This housing joins the output bearing and the strain wave gear of a robot's shoulder drive. Everything is measured rearward from the output face.

- Bearing outer ring: Ø51 × 5, starting at 4 mm.
- Front cap: bored 55.03, its flat inner face at 4 mm and its rim ending at 7.35 mm. It must be free to close by 0.12 mm. Twelve M3 screws on a 68 mm circle, 15° either side of each corner.
- Gear cup: Ø43, turning inside.
- Toothed ring: Ø60, from 32.4 to 38.9 mm, twelve M3 on a 54 mm circle. A Ø60 bearing plate follows it.
- Next housing: meets ours at 41.9 mm, six M3 on a 68 mm circle, at the corners.

Neighbours are hexagons, 72 across flats, Ø76 over corners. A held brake can put 60 N m through the toothed ring. Gear and bearing must share one axis. We build 40 a year.

Concentricity rules this piece, because the gear's cup runs on the bearing and its toothed ring sits in the housing. Both the Ø51 seat and the Ø60.01 register are therefore bored in one chucking, from the rear, the seat with a back-boring tool through the Ø47 cavity. The stock is aluminium hexagon bar, 72 across flats; its corners, 83 mm across, are turned to the neighbours' Ø76.

At the front a Ø55 collar, 2 mm thick, reaches into the cap to 4.15 mm. Behind a 0.3 mm chamfer it supports 4.55 mm of the 5 mm ring, and it still lets the cap close. The shoulder at 9 mm takes the ring's rear face.

The Ø47 cavity leaves 2 mm round the cup. The register is 9.5 mm deep: 6.5 for the toothed ring and 3 to centre the bearing plate.

At 60 N m each of the ring's twelve screws answers for 60 / (12 × 0.027) = 185 N across its axis. Between clean, dry faces, with a friction of 0.15, that takes a clamp force of 185 / 0.15 = 1.2 kN; an M3 of class 8.8 gives about 2 kN, and its thread is 9.5 mm deep in the aluminium. Two flats also carry a pair of M4 threads each. They are spare here, as this drive is held further back. So the 60 N m leaves through the six M3 at the rear: 60 / (6 × 0.034) = 294 N each, which by the same friction takes a clamp force of 2.0 kN. Class 8.8 would have nothing to spare there; these six must be class 12.9, which gives about 3.5 kN.

The part in CadQuery (millimetres):

```python
"""Pitch gear housing. Its collar reaches into the cap, so that the housing seats the output bearing over the ring's width."""

import cadquery as cq

THREAD_PITCH = {2: 0.4, 2.5: 0.45, 3: 0.5, 4: 0.7, 5: 0.8, 6: 1, 8: 1.25}
TAP_DRILL = {2: 1.6, 2.5: 2.05, 3: 2.5, 4: 3.3, 5: 4.2, 6: 5, 8: 6.8}
LEAD_IN = 0.4
FLANGE_Z = 4
CAP_END = 7.5
OUTPUT_BEARING_W = 5
TIES = 6
PITCH_CAP_SCREWS = 12
REGISTER = 0.01
CAP_GAP = 0.15
SEAM = 3

d, flats, collar = 76, 72, 55
tie, tie_pcd = 3, 68
mount, mount_deep, mount_x, row = 4, 7.5, 7.5, 22
bearing_d, cavity = 51, 47
spline_screws, spline_d, spline_w, spline_pcd, spline_z = 12, 60, 6.5, 54, 38.9


def lathe(*corners):
    """Turned piece from the (diameter, z) or (diameter, z, chamfer) of its half section."""
    spots, points = [cq.Vector(c[0] / 2, c[1]) for c in corners], []
    for k, (corner, spot) in enumerate(zip(corners, spots)):
        sides = (spots[k - 1], spots[(k + 1) % len(spots)])
        points += [spot + (s - spot).normalized() * corner[2] for s in sides] if len(corner) > 2 else [spot]
    return cq.Workplane("XZ").polyline(points).close().revolve(360, (0, 0, 0), (0, 1, 0))


def tapped(places, m, depth):
    """Blind threads, drilled three pitches deeper."""
    threads = places.circle(m / 2).extrude(-depth)
    drills = places.circle(TAP_DRILL[m] / 2).extrude(-(depth + 3 * THREAD_PITCH[m]))
    return threads.union(drills)


front, back, floor, end = FLANGE_Z + CAP_GAP, FLANGE_Z + OUTPUT_BEARING_W, spline_z - spline_w, spline_z + SEAM

housing = lathe(
    (bearing_d, front, 0.3), (collar, front, 0.3), (collar, CAP_END), (d, CAP_END, LEAD_IN), (d, end, LEAD_IN),
    (spline_d + REGISTER, end, 0.3), (spline_d + REGISTER, floor), (cavity, floor), (cavity, back), (bearing_d, back))
hexagon = (
    cq.Workplane("XY")
    .polygon(6, flats, circumscribed=True)
    .extrude(end + 10)
    .rotate((0, 0, 0), (0, 0, 1), 30)
)
housing = housing.intersect(hexagon)

# The cap's screws stand to both sides of the hexagon's corners, the ties in them.
cap_screws = cq.Workplane("YX", origin=(0, 0, CAP_END)).polarArray(
    tie_pcd / 2, 180 / PITCH_CAP_SCREWS, 360, PITCH_CAP_SCREWS)
ties = cq.Workplane("XY", origin=(0, 0, end)).polarArray(tie_pcd / 2, 0, 360, TIES)
spline_holes = cq.Workplane("XY", origin=(0, 0, floor)).polarArray(spline_pcd / 2, 0, 360, spline_screws)
housing = (
    housing
    .cut(tapped(cap_screws, tie, 10))
    .cut(tapped(ties, tie, 10))
    .cut(tapped(spline_holes, 3, 9.5))
)

# The mounting threads in the actuator's flats.
flat_holes = tapped(
    cq.Workplane("XZ", origin=(0, -flats / 2, row)).pushPoints([(-mount_x, 0), (mount_x, 0)]), mount, mount_deep)
housing = housing.cut(flat_holes).cut(flat_holes.rotate((0, 0, 0), (0, 0, 1), 180))

result = housing
```
